The rear brake pedal turns a shaft across the frame. Your part sits on the shaft's inner end and pulls the brake rod forward.

Measure from the shaft's axis, pedal up:
- The shaft ends in a 16 mm square, its corners turned to 19.8 mm, 6.5 mm long, then an M10 thread, 12 mm long, with its plain nut, 16 mm across flats.
- The rod's pin is 70 mm straight above. It is 7.85 mm thick, with 8.4 mm between shoulder and clip.
- A 5 mm stop-lamp plunger points forward, 42 mm above the axis. The part must hold its tip about 13 mm behind the centre line.

A 500 N stamp on the pedal puts 137 N·m into the shaft and 2 kN on the rod. The place is wet and dirty. 2,000 a year.

One flat plate does all three jobs. It is 8 mm thick: that fits the 8.4 mm between pin shoulder and clip, and stands 1.5 mm proud of the square, so that a nut can clamp the arm and not the shaft's step.

The plain nut can't do that. It is 16 mm across flats and the square hole is 16.2 mm, so only its bevelled corners catch the arm, which is left loose on the shaft. So the shaft's designer is asked for an M10 flange nut in its place, about 21 mm across the flange, which reaches past all four sides of the hole. It is 10 mm high, and 12 - 1.5 = 10.5 mm of thread stands out of the arm to take it.

The hub is 36 mm across, round a 16.2 mm square hole with 2 mm corners. The arm tapers to 18 mm at an 8 mm pin hole. At the plunger's height it is 25.2 mm wide; the edge slopes, so the plunger's lower rim meets it about 13 mm back, as asked.

Bending is mild: 137 N·m across the section through the square hole gives about 87 MPa. The square decides the material. Its flats are only 11.7 mm wide and see about 3 x 137,000 / (6.5 x 11.7²) = 460 MPa at their edges, and any wear becomes lost pedal travel. So it is C45, laser cut, reamed for the pin, hardened and tempered, then zinc plated.

The part in CadQuery (millimetres):

```python
"""Pedal arm. The origin is on the shaft's axis, and up on the motorcycle is -Y here: the rod's pin is at y = -70."""

import cadquery as cq

LEVER_L = 70
LEVER_T = 8
SLEEVE_BORE = 20
PEDAL_SQUARE = 16
shaft_d = SLEEVE_BORE
square = PEDAL_SQUARE

hub = shaft_d / 2 + 8
# Too wide for a plain M10 nut to bear on the arm: a flange nut clamps it
square_hole = cq.Sketch().rect(square + 0.2, square + 0.2).vertices().fillet(2)

piece = (
    cq.Workplane("XY")
    .circle(hub)
    .extrude(LEVER_T)
    .union(
        cq.Workplane("XY")
        .polyline([(-hub, 0), (-9, -LEVER_L), (9, -LEVER_L), (hub, 0)])
        .close()
        .extrude(LEVER_T)
    )
    .union(cq.Workplane("XY").center(0, -LEVER_L).circle(9).extrude(LEVER_T))
    .cut(cq.Workplane("XY").placeSketch(square_hole).extrude(LEVER_T))
    .cut(cq.Workplane("XY").center(0, -LEVER_L).circle(4).extrude(LEVER_T))
)

result = piece
```
